- Tread for the drive wheels of a 2.3 kg robot vacuum; it must grip tiles, wood and short carpet, and pull the robot over 15 mm door sills.
- Seat: an ABS rim 50 mm across and 15 mm wide, with a bead in the middle 2 mm wide and 1 mm high.
- The wheel has to be 60 mm across, which sets speed and ground clearance.
- Wheel arch: radius 31.7 mm about the axle, at least 18 mm wide.
- Load 12 N normally, 26 N for a moment. Drive torque 0.45 N m at most, so 15 N at the tread.
- No marks on light floors. Dust, hair and damp.
- Two per robot: 200,000 a year.

Grip and a lasting hold on the rim decide this part. A soft TPE of a grade that bonds to ABS is moulded straight over the hub, so there is no stretching on by hand and no glue. The rim's bead, sunk in the tyre, keeps it from walking sideways; the bond over the whole rim takes the 15 N of drive.

The tyre is 5 mm thick and 15 mm wide, leaving 1.7 mm of air to the arch. On smooth floors a 2 mm band round the middle runs without a break, so the wheel does not hum from block to block.

For sills, 18 grooves on each side, nearly 4 mm wide and about 1.5 mm deep, give edges that hook on a corner. The two sides are staggered by half a pitch, so one of them soon meets the edge. The grooves run out to the sides, and the mould parts in the middle of the tread, so both halves pull off freely.

The part in build123d (millimetres):

```python
"""Tyre."""

from build123d import *

DRAFT = 1
SIDES = (1, -1)  # left, right
WHEEL_D = 60
WHEEL_W = 15
RIM_D = 50
TREAD_BLOCKS = 18


def oblong(x0, x1, y0, y1, r=0):
    return polygon([(x0, y0), (x1, y0), (x1, y1), (x0, y1)], r)


def polygon(points, r=0):
    with BuildSketch() as outline:
        Polygon(*points, align=None)
        if r:
            fillet(outline.vertices(), r)
    return outline.sketch


def drafted(outline, z0, z1, draft=DRAFT):
    """The outline at z0, narrowing toward z1."""
    face = outline.face() if outline.face().normal_at().Z > 0 else -outline.face()
    rise = Vector(0, 0, abs(z1 - z0))
    body = Solid.extrude_taper(face, rise, draft) if draft else Solid.extrude(face, rise)
    return (body if z1 > z0 else body.mirror(Plane.XY)).moved(Location((0, 0, z0)))


def turned(profile, about=(0, 0), start=0, arc=360):
    """A profile of (radius, z) points swept round an upright axis; a pair of points is an arc through the first to the second."""
    with BuildSketch(Plane.XZ) as section:
        with BuildLine():
            here = profile[0]
            for step in [*profile[1:], profile[0]]:
                if isinstance(step[0], tuple):
                    ThreePointArc(here, *step)
                    here = step[1]
                else:
                    Line(here, step)
                    here = step
        make_face()
    return Solid.revolve(section.sketch.face(), arc, Axis.Z).moved(Location((*about, 0), (0, 0, start)))


def rim_face():
    """The hub's rim in section, with the bead that keys the tyre."""
    r, half = RIM_D / 2, WHEEL_W / 2
    return [(r - 0.15, -half), (r, -1), (r + 1, -1), (r + 1, 1), (r, 1), (r - 0.15, half)]


r, half, pitch = WHEEL_D / 2, WHEEL_W / 2, 360 / TREAD_BLOCKS
with BuildPart() as tyre:
    add(turned([*rim_face(), (r - 0.9, half), (r - 0.15, half - 0.8), (r, 1), (r, -1), (r - 0.15, 0.8 - half), (r - 0.9, -half)]))
    grooves = [drafted(Rot(0, 0, (k + 0.25 * side) * pitch) * oblong(r - 1.7, r + 1, -2, 2), side * half, side * 1, 2) for k in range(TREAD_BLOCKS) for side in SIDES]
    add(grooves, mode=Mode.SUBTRACT)

result = tyre.part
```
